Inside each leg of a walking toy robot, this lever turns a crank's motion into the swing of a foot. From the hip, where it turns on a Ø2.5 pin, a Ø2.5 crank pin circles with a 2 mm throw about a point 14 mm above, and the foot hangs on a Ø2.0 rivet 54.5 mm below with 0.9 mm between its ear and its head; the leg's 0.2 mm tin skin, 18 mm deep front to back, has to be carried by notches 3.26 mm high in its front and rear seams, 13.5 and 39.5 mm below the hip. A hand may push the foot forwards or backwards with 10 N, and 32,000 are needed a year.

Everything acts in one plane, so a flat stamping does it. Sheet of 0.8 mm leaves 0.1 mm under the rivet's head.

The slot is 2.6 mm wide and runs 0.8 mm past the crank pin's travel at each end, so the pin never hits bottom.

At the hip, 10 N makes 545 N mm. A bar 4 mm wide with a Ø2.6 hole would see 350 MPa there and yield. I widen it to 6.4 mm from the lower cross arm to the top, which brings it to 107 MPa. Just below the upper arm, a width of 4 mm would see 10 × 39.4/2.13 = 185 MPa. Soft DC01 can yield at 140 MPa, which a push of 7.6 N would reach, and the skin gives no help. The 6.4 mm width brings the 185 MPa down to 10 × 39.4/5.46 = 72 MPa.

Two cross arms, 18 × 3.2 mm, sit in the skin's notches and carry it. They don't let it share the bending: at 10 N even a 4 mm bar would bend only 0.007 rad between them, which moves their ends 0.06 mm, while the notches' play and the arms' rounded corners leave 0.08 mm free at each end. With the 6.4 mm width the ends move 0.02 mm, so the bar bears the push alone. Below the lower arm 4 mm is enough, with 10 × 13.4/2.13 = 63 MPa. Slot and ankle hole are pierced first, hip hole and outline next, then the bar is zinc plated.

CAD program (build123d, mm):

```python
"""Leg bar, lying flat: the hip is at the origin and up is +Y. HIP_Z and ANKLE_Z are heights above the floor."""

import math
from build123d import *

HIP_Z = 62.0
ANKLE_Z = 7.5
LEG = HIP_Z - ANKLE_Z
CRANK_Z, THROW = 14.0, 2.0
PIN_HOLE = 2.6
BAR_T = 0.8
BAR_W = 4.0
BAR_HEAD_W = 6.4                    # from the lower cross arm up: the skin takes no bending
SLOT_SPARE = 0.8                    # beyond the crank pin's travel, at each end of its slot
RIVET_D = 2.0
LEG_DEPTH = 18.0
WINGS, WING_W = (-13.5, -39.5), 3.2             # cross arms of the bar, caught in the leg's seam


def bar_between(a, b, width):
    """A round-ended bar from centre to centre."""
    a, b = Vector(a), Vector(b)
    with BuildSketch(mode=Mode.PRIVATE) as shape:
        with Locations((a + b) / 2):
            SlotCenterToCenter((b - a).length, width, math.degrees(math.atan2((b - a).Y, (b - a).X)))
    return shape.sketch


with BuildPart() as bar:
    with BuildSketch() as shape:
        add(bar_between((0, -LEG), (0, 0), BAR_W))
        add(bar_between((0, 0), (0, CRANK_Z + THROW), BAR_HEAD_W))
        Rectangle(BAR_HEAD_W, -WINGS[1], align=(Align.CENTER, Align.MAX))
        with Locations(*((0, z) for z in WINGS)):
            Rectangle(LEG_DEPTH, WING_W)
        fillet([v for v in shape.vertices() if min(abs(v.Y - z) for z in WINGS) < WING_W], 0.4)
        Circle(PIN_HOLE / 2, mode=Mode.SUBTRACT)
        with Locations((0, CRANK_Z)):
            SlotCenterToCenter(2 * (THROW + SLOT_SPARE), PIN_HOLE, rotation=90, mode=Mode.SUBTRACT)
        with Locations((0, -LEG)):
            Circle(RIVET_D / 2 + 0.05, mode=Mode.SUBTRACT)
    extrude(amount=BAR_T / 2, both=True)

result = bar.part
```
